- Two electrode rolls in an LFP cell work in parallel. This part joins their positive tabs to one pole and carries 75 A without a time limit, half from each roll.
- Datum: the pole's axis at its flat underside; x runs toward the cell's middle, y across its thickness.
- Pole: aluminium, with a 27 mm square flange, laser-welded on top of the part.
- Tabs: two bundles of aluminium foil, 1.14 mm thick, ultrasonically welded underneath. Each covers x = 14.5 to 44.5 and y = 9.6 to 23.6, one on either side.
- Filling port: electrolyte comes down through a 6 mm hole at x = 29.5, y = 0.
- Moulded insulator above: it rests on this part by two keys at y = ±19, x = -10.5 to 10.5.
- Free room: x = -14 to 47, y = ±27.
- Soaked in electrolyte for 15 years, never serviced.
- 2,000,000 needed a year.

Pole and foils are both aluminium, so an aluminium connector makes every weld between like metals. The part can be flat, because pole and tabs meet it on opposite faces. It is therefore blanked from 1.2 mm 1050 sheet and deburred, with no bend.

A pad under the pole carries two wings, one for each roll. The wings are 19 mm wide, which takes the full 14 mm lap of a tab, and they end level with the tab's edge at x = 44.5. Together they have 2 x 19 x 1.2 = 46 mm², so 75 A is 1.6 A/mm².

The 10 mm slot between the wings lies under the filling port. A solid plate there would stand in the way of the electrolyte, and no tab needs that metal.

The pad keeps the full 48 mm width, so that it reaches under both of the insulator's keys. On the far side it ends flush with the pole's flange, 13.5 mm from the axis. All corners have a 2 mm radius.

CAD program (build123d, mm):

```python
"""Positive connector. A pad under the pole, and a wing over each roll.

z = 0 is the part's underside, 1.2 mm below the pole's underside, where the brief has its datum.
"""

from build123d import *

PITCH = 123
FLANGE_W = 27
TAB_X = 32
TAB_W = 30
LINK_T, LINK_D, LINK_SLOT, LINK_R = 1.2, 48, 10, 2
LINK_PAD, LINK_REACH = FLANGE_W / 2, PITCH / 2 - TAB_X + TAB_W / 2

with BuildPart() as link:
    with BuildSketch() as outline:
        with Locations((-LINK_PAD, 0)):
            Rectangle(LINK_PAD + LINK_REACH, LINK_D, align=(Align.MIN, Align.CENTER))
        with Locations((LINK_PAD, 0)):
            Rectangle(LINK_REACH, LINK_SLOT, align=(Align.MIN, Align.CENTER), mode=Mode.SUBTRACT)
        fillet(outline.vertices(), LINK_R)
    extrude(amount=LINK_T)

result = link.part
```
